A wooden field camera stands on a tripod by this part, which sits under its 9 mm plywood bed and takes a 1/4-20 screw reaching up to 6 mm in. Measured from the screw's axis, the bed's rear edge is 21 mm behind and a large round opening begins 19 mm in front. The bed may be bored, but a slide passes directly over its top face, so nothing may stand above that. The camera weighs up to 2.1 kg with its heaviest lens and tips forward on the tripod with about 2 N m. It is used outdoors and screwed on and off thousands of times. We need 200 a year.

The thread has to outlast the wood and spread the tipping moment over it. I turn the socket from free-cutting brass bar: a disc 36 mm across and 3.5 mm thick, which just fits between the opening and the bed's edge. A 12 mm boss rises 7 mm into the bed. Disc and boss together give 10.5 mm of 1/4-20 thread, and the boss ends 2 mm below the bed's top.

Wood screws from below would pull on the plywood's threads. Instead, four M3 holes on a 27 mm circle are tapped in the disc, for countersunk screws that come down through the bed and clamp it. If the camera heels over the disc's front edge, the two rear screws are 27.5 mm away and share 2000 / 27.5 = 73 N, which is little for M3. The outer edge has a 0.4 mm chamfer.

CAD program (FreeCAD, mm):

```python
"""Tripod socket, drawn upside down: z = 0 is the disc's face against the bed, and the boss, which rises into the bed, points to -z."""

import FreeCAD as App
import Part
from FreeCAD import Vector
from math import cos, radians, sin

SOCKET_D = 36
SOCKET_T = 3.5
BOSS_D = 12
BOSS_H = 7
SOCKET_RING = 27
SOCKET_SCREW = (3, 12)
TRIPOD_D = 6.35
EDGE = 0.4
SOCKET_HOLES = [(SOCKET_RING / 2 * sin(radians(a)), SOCKET_RING / 2 * cos(radians(a))) for a in range(45, 360, 90)]

disc = Part.makeCylinder(SOCKET_D / 2, SOCKET_T)
disc = disc.makeChamfer(EDGE, [e for e in disc.Edges if e.BoundBox.ZMin > SOCKET_T / 2])
boss = Part.makeCylinder(BOSS_D / 2, BOSS_H, Vector(0, 0, -BOSS_H))

holes = [Part.makeCylinder(TRIPOD_D / 2, BOSS_H + SOCKET_T + 2, Vector(0, 0, -BOSS_H - 1))]
for x, y in SOCKET_HOLES:
    holes.append(Part.makeCylinder(SOCKET_SCREW[0] / 2, SOCKET_T + 2, Vector(x, y, -1)))

result = disc.fuse(boss).cut(holes).removeSplitter()
Part.show(result)
```
